- An electrical box of about 52 kg is lifted by a bow handle on its roof. This part lies under the roof and spreads the handle's pull into the sheet.
- Datum: midway between the handle's feet, on the roof's underside, mm.
- Roof: flat steel sheet, 2 thick.
- Handle: M6 bolts come up from below at 130 to the left and right of the datum, through this part and the roof.
- Load: 800 N upward at the handle, shared by both feet.
- Room: an inner frame is fixed to the roof from 35 behind the datum; another part inside the box comes up to 6 below the roof.
- Dry inside of the box, no live contact. 1,000 pieces a year.

Each bolt pulls with 800 / 2 = 400 N, and a small M6 head on 2 mm sheet would put all of that on one spot of the roof. The doubler is a flat bar of S235, 300 x 50 x 4 mm, that takes the heads and lies against the sheet over its full length.

At 4 mm, its section modulus is 50 × 4² / 6 = 133 mm³, against 33 mm³ for the same width of roof. It can therefore carry four times the bending of the sheet it backs. It also leaves 2 mm to the part below.

One piece under both feet keeps the strip of roof between them stiff too. It runs 20 mm past each bolt. Its rear edge lies 25 mm behind the bolts, 10 mm clear of the frame.

The blank is laser-cut with two 6.6 mm holes and 6 mm corner radii, then tumbled and zinc-plated. It needs no bend and no tool.

The part in build123d (millimetres):

```python
"""Handle doubler. The origin is the datum on the roof's underside, and z runs down from it."""

from build123d import *

BOW_SPAN = 260
DOUBLER = (300, 50, 4)
CLEAR = {4: 4.5, 5: 5.5, 6: 6.6, 8: 9, 10: 11}
FRONT = (0, -1, 0)
UP = (0, 0, 1)
RIGHT = (1, 0, 0)


def on(point, way=FRONT, turn=0):
    """A place at point whose z axis runs along way."""
    return Plane(point, x_dir=UP if way[0] else RIGHT, z_dir=way).location * Rot(Z=turn)


def holes(points, d, way=UP, reach=12):
    """Holes in the part being built, to both sides of each point."""
    with Locations([on(p, way) for p in points]):
        Cylinder(d / 2, 2 * reach, mode=Mode.SUBTRACT)


with BuildPart() as doubler:
    with BuildSketch():
        RectangleRounded(*DOUBLER[:2], 6)
    extrude(amount=DOUBLER[2])
    holes([(s * BOW_SPAN / 2, 0) for s in (-1, 1)], CLEAR[6])

result = doubler.part
```
